In a two-speed reel both main gears turn freely on the crank shaft, and this piece locks one of them at a time. It slides along the shaft, carried by a 2.5 mm push rod on the axis; a 4.5 mm clip bears on one side of it and a 4.3 mm spring on the other.

It passes across the 14.95 mm shaft through a slot 5.2 mm wide, and its two ends drive the gears. Each gear has slots 5.3 mm wide that reach 12 mm radius, with 1.7 mm corner radii, and a 15 mm bore. Between the two gears' slots there is 2.6 mm of free space, inside a spacer ring of 22.4 mm bore. In that space the piece must touch neither gear: if it ever locked both, the gearbox would jam.

Torque is up to 12 Nm. Greased; 3,000 a year.

Thickness comes first, because a key thicker than the 2.6 mm space could lock both gears. I take 2.28 mm sheet, which leaves 0.3 mm.

The length is 20.5 mm. That reaches 2.75 mm into each side of a gear, yet clears the spacer ring and stops short of the slots' rounded corners. The width is 4.9 mm, with 0.15 mm a side in the shaft and 0.2 mm in the gears, so that it drops in while they turn.

At 12 Nm each end pushes with 12,000 / (2 × 8.3) = 720 N on about 2.6 mm of flat side. Contact pressure is 720 / (2.28 × 2.6) = 120 MPa, and bending at the shaft's surface is about 100 MPa. The steel is 420 stainless, hardened because the edges take a knock at each shift.

The corners are rounded to 0.6 mm. A 2.7 mm hole runs freely on the rod, and clip and spring hold the key there.

CAD program (OpenSCAD, mm):

```openscad
// Drive key.

$fn = 96;

KEY = [20.5, 4.9, 2.28];
CORNER_R = 0.6;
HOLE_R = 1.35;

eps = 0.01;

difference() {
    linear_extrude(height = KEY[2])
        offset(r = CORNER_R)
            square([KEY[0] - 2 * CORNER_R, KEY[1] - 2 * CORNER_R], center = true);

    translate([0, 0, -eps])
        cylinder(r = HOLE_R, h = KEY[2] + 2 * eps);
}
```
